The two fuselage shells of a survey drone stop 5 mm behind the tip of the nose. We need the piece that closes the tip, joins the shells there and holds the airspeed probe. The probe is a 6 mm aluminium tube on the fore-and-aft axis, from 32 mm ahead of the tip to 26 mm behind it. Outside, the nose is an oval 36 mm wide, reaching 14 mm above and 8 mm below that axis, at 5 mm from the tip. At 14 mm it is 60 mm wide and reaches 24 mm above and 14 mm below. The shells are 0.95 mm thick, and tape covers their seams inside from 17 mm back. Allow for a 10 N knock on the probe's end, rain and sun. Quantity is 150 a year.

One piece has to be both the visible tip and a glue block inside two curved shells. Sintered PA12 gives that double curve without a tool, and paint matches it to the fuselage; the glue faces are masked.

The front millimetres follow the outer line of the nose and finish just ahead of the shells' edges. Behind them the plug steps in by the shell's thickness and a glue line, and runs back to 14 mm, short of the seam tape. Both shells are bonded onto this step, which lines them up.

A 6.3 mm bore runs through on the axis, leaving 0.15 mm of glue all round the probe. The plug is solid, so the probe is held over about 13 mm. A 10 N knock acts 33 mm ahead of the plug's face, which is 0.33 N m to resist. The front is cut flat at 1 mm, where the probe comes out.

The model, in FreeCAD:

```python
"""Nose plug.

x runs across, y aft from the tip of the nose, z up from the floor under the aircraft; the probe's axis lies at z = 191.
"""

import math
import FreeCAD as App
import Part
from FreeCAD import Vector

HULL_WALL = 0.95
SEAM = 0.08  # half the glue line between two shells
BOND = 0.06  # half the glue line between the shells and the plug
DRAFT = 2
UPPER, LOWER = 1, -1
PLAY = 0.3  # of a bonded seat in a cut or sintered piece
HULL_ROWS = [
    (0, 0, 191, 191, 2.0, 2.2),
    (25, 39, 172, 224, 2.1, 2.4),
    (90, 66, 154, 264, 2.3, 2.8),
    (170, 80, 142, 288, 2.6, 3.2),
    (320, 90, 131, 309, 3.2, 3.5),
    (450, 90, 130, 311, 3.6, 3.5),
    (600, 89, 130, 295, 3.6, 3.5),
    (700, 81, 134, 280, 3.3, 3.5),
    (790, 60, 158, 266, 3.1, 3.2),
    (880, 34, 194, 249, 3.0, 3.0),
]
HULL_LENGTH, NOSE_Z, SEAM_RISE = HULL_ROWS[-1][0], HULL_ROWS[0][2], 2
NOSE_TIP, NOSE_PLUG = 4, 14
HULL = App.Placement(Vector(0, 0, NOSE_Z), App.Rotation(Vector(1, 0, 0), SEAM_RISE))
PITOT_D = 6
Y = Vector(0, 1, 0)
FAR = 2000


def sin(degrees):
    return math.sin(math.radians(degrees))


def cos(degrees):
    return math.cos(math.radians(degrees))


def tan(degrees):
    return math.tan(math.radians(degrees))


def steps(start, end, count):
    return [start + (end - start) * k / count for k in range(count + 1)]


def curve(points):
    spline = Part.BSplineCurve()
    spline.interpolate(Points=points, Parameters=[float(k) for k in range(len(points))])
    return spline.toShape()


def solve(rising, low, high):
    """Where a rising function passes zero."""
    for _ in range(30):
        middle = (low + high) / 2
        low, high = (middle, high) if rising(middle) < 0 else (low, middle)
    return low


def faired(rows, at, scale):
    """The sizes between the rows, on curves that never overshoot; scale opens out the blunt end."""
    knots, x = [scale(r[0]) for r in rows], scale(at)
    k = min(max(sum(knot <= x for knot in knots) - 1, 0), len(rows) - 2)
    span = knots[k + 1] - knots[k]
    t, sizes = (x - knots[k]) / span, []
    for column in list(zip(*rows))[1:]:
        rates = [(column[i + 1] - column[i]) / (knots[i + 1] - knots[i]) for i in (max(k - 1, 0), k, min(k + 1, len(rows) - 2))]
        p, q = (2 * a * b / (a + b) if a * b > 0 else 0 for a, b in zip(rates, rates[1:]))
        sizes.append((1 - t) ** 2 * ((1 + 2 * t) * column[k] + t * span * p) + t * t * ((3 - 2 * t) * column[k + 1] + (t - 1) * span * q))
    return sizes


def hull_sizes(y):
    return faired(HULL_ROWS, y, lambda v: math.sqrt(max(v, 0)))


def oval_point(sizes, seam_z, draft, side, y, t):
    """A point of a half section; t runs from the left seam (0) to the right one (1)."""
    half, belly, back, above, below = sizes
    height, power = (back - seam_z, above) if side == UPPER else (seam_z - belly, below)
    across, up = cos(180 * t), sin(180 * t)
    r = (abs(across) ** power + abs(up) ** power) ** (-1 / power)
    return Vector((half - tan(draft) * height * r * up) * r * across, y, seam_z + side * (SEAM + (height - SEAM) * r * up))


def hull_point(side, y, t):
    return oval_point(hull_sizes(y), NOSE_Z + y * tan(SEAM_RISE), DRAFT, side, y, t)


def inward(side, y, t):
    along = hull_point(side, y + 0.01, t) - hull_point(side, y - 0.01, t)
    around = hull_point(side, y, min(t + 1e-4, 1)) - hull_point(side, y, max(t - 1e-4, 0))
    normal = along.normalize().cross(around.normalize()).normalize()
    middle = (hull_point(side, y, 0) + hull_point(side, y, 1)) * 0.5
    return normal if normal.dot(middle - hull_point(side, y, t)) > 0 else normal * -1


def under(side, y, t, depth):
    """The point in the plane of station y that lies depth under the surface."""
    source, point = y, hull_point(side, y, t)
    for _ in range(3 if depth else 0):
        point = hull_point(side, source, t) + inward(side, source, t) * depth
        source += y - point.y
    return Vector(point.x, y, point.z)


def oval_run(side, y, depth):
    points = [under(side, y, t, depth) for t in steps(0, 1, 24)]
    for end in (0, -1):
        points[end] = Vector(points[end].x, y, hull_point(side, y, 0).z)
    return points


def ring(y, depth):
    upper, lower = (oval_run(side, y, depth) for side in (UPPER, LOWER))
    return Part.Wire([curve(upper), curve([upper[-1], *lower[-2:0:-1], upper[0]])])


def oval_slice(stations, depth):
    return Part.makeLoft([ring(y, depth) for y in stations], True, False, False, 8)


HULL_STATIONS = [HULL_LENGTH * t * t * (2 - t) for t in steps(solve(lambda t: HULL_LENGTH * t * t * (2 - t) - NOSE_TIP, 0, 1), 1, 36)]

plug = oval_slice(HULL_STATIONS, HULL_WALL + 2 * BOND)
plug = plug.common(Part.makeBox(FAR, NOSE_PLUG, FAR, Vector(-FAR / 2, 0, 0)))
cap = oval_slice([q * q for q in steps(1, math.sqrt(NOSE_TIP + 2), 4)], 0)
behind = Part.makeBox(FAR, FAR, FAR, Vector(-FAR / 2, NOSE_TIP + 0.8, -FAR / 2))
cap = cap.cut(behind.transformed(HULL.toMatrix()))
plug = plug.fuse(cap)
plug = plug.cut(Part.makeCylinder((PITOT_D + PLAY) / 2, 20, Vector(0, 1, NOSE_Z), Y))

result = plug
Part.show(result)
```
